A round rod, 19.96 mm in diameter, carries a syringe head and must slide 60 mm fore and aft by hand, lock anywhere, and never turn; its top has a keyway 5.2 mm wide and 3 deep. The part that holds it mounts on the upright table of a bought slide, 40 mm deep and 60 high. From the rod's axis at the table's middle, the table's face lies 17 mm to the left, with M4 threads, 8 mm deep, at ±15 mm fore and aft and ±24 mm in height. The worst load is 81 N upward, 249 mm ahead of that middle and up to 48 mm to its right. The yearly need is 200, for a workshop bench.

The load turns the part on the table with 81 × 0.249 = 20 N m. Four screws on a 28.3 mm radius each take 178 N of that. With their share of the 81 N itself, the front two must each hold 190 N by friction. An M4 with 2.5 kN of tension holds about 375 N.

Flange and jaws are one piece of 6061, milled and black anodised. The flange covers the 40 x 60 mm table and is 8 mm thick. The jaws are 36 mm high, which leaves 2.5 mm beside the heads of the flange's screws.

The bore is reamed to 20 mm over the full 40 mm depth, because a long grip lowers the edge pressure from a far load. A slit of 1.5 mm opens it on the side away from the table, and two M4 screws close it from above. An M5 thread over the bore's middle takes a screw whose end runs in the keyway. It stops the rod turning and ends its travel.

The model, in FreeCAD:

```python
"""Reach clamp."""

import FreeCAD as App
import Part
from FreeCAD import Vector

CLEAR = {2.5: 2.9, 3: 3.4, 4: 4.5, 5: 5.5, 6: 6.6}
LEAD_IN = 0.5
SLIT = 1.5
COLUMN_AT = (78, 302)
ARM_Z = 161
ARM_W = 34
ARM_THIN = 15
STAGE = (90, 40, 17)
TABLE_L = 60
STAGE_TABLE_TAPS = [(s * 24, t * 15) for s in (-1, 1) for t in (-1, 1)]
STAGE_X, STAGE_Y = -118, (STAGE[1] - ARM_W) / 2
REACH_X = -6
REACH_D = 20
SUPPORT_AT = (COLUMN_AT[0] + STAGE_X, COLUMN_AT[1] + STAGE_Y, ARM_Z + ARM_THIN + STAGE[2])
JAW_X, JAW_H, JAW_FLANGE_T = (SUPPORT_AT[0] + STAGE[2] - REACH_X, 18), 36, 8
JAW_SCREWS, JAW_FLANGE_SCREWS = [(13.5, y) for y in (-10, 10)], [(y, x) for x, y in STAGE_TABLE_TAPS]
LEFT = Vector(-1, 0, 0)
FORE = Vector(0, -1, 0)
UP = Vector(0, 0, 1)


def block(xs, ys, zs):
    return Part.makeBox(xs[1] - xs[0], ys[1] - ys[0], zs[1] - zs[0], Vector(xs[0], ys[0], zs[0]))


def both(size):
    return -size / 2, size / 2


def drill(d, depth, at, way=UP):
    return Part.makeCylinder(d / 2, depth, at, way * -1)


def lead_in(d, at, way=UP, size=LEAD_IN):
    return Part.makeCone(d / 2 + size, d / 2, size, at, way * -1)


clamp = block((JAW_X[0], JAW_X[0] + JAW_FLANGE_T), both(STAGE[1]), both(TABLE_L))
clamp = clamp.fuse(block(JAW_X, both(STAGE[1]), both(JAW_H))).removeSplitter()

bore_at = Vector(0, -STAGE[1] / 2, 0)
clamp = clamp.cut(drill(REACH_D, STAGE[1], bore_at, FORE))
clamp = clamp.cut(lead_in(REACH_D, bore_at, FORE))
clamp = clamp.cut(block((0, JAW_X[1]), both(STAGE[1]), both(SLIT)))

for x, y in JAW_SCREWS:
    at = Vector(x, y, JAW_H / 2)
    clamp = clamp.cut(drill(CLEAR[4], JAW_H / 2, at))
    clamp = clamp.cut(drill(4, JAW_H, at))

# the key screw's
clamp = clamp.cut(drill(5, JAW_H / 2, Vector(0, 0, JAW_H / 2)))

for y, z in JAW_FLANGE_SCREWS:
    clamp = clamp.cut(drill(CLEAR[4], JAW_FLANGE_T, Vector(JAW_X[0], y, z), LEFT))

result = clamp.removeSplitter()
Part.show(result)
```
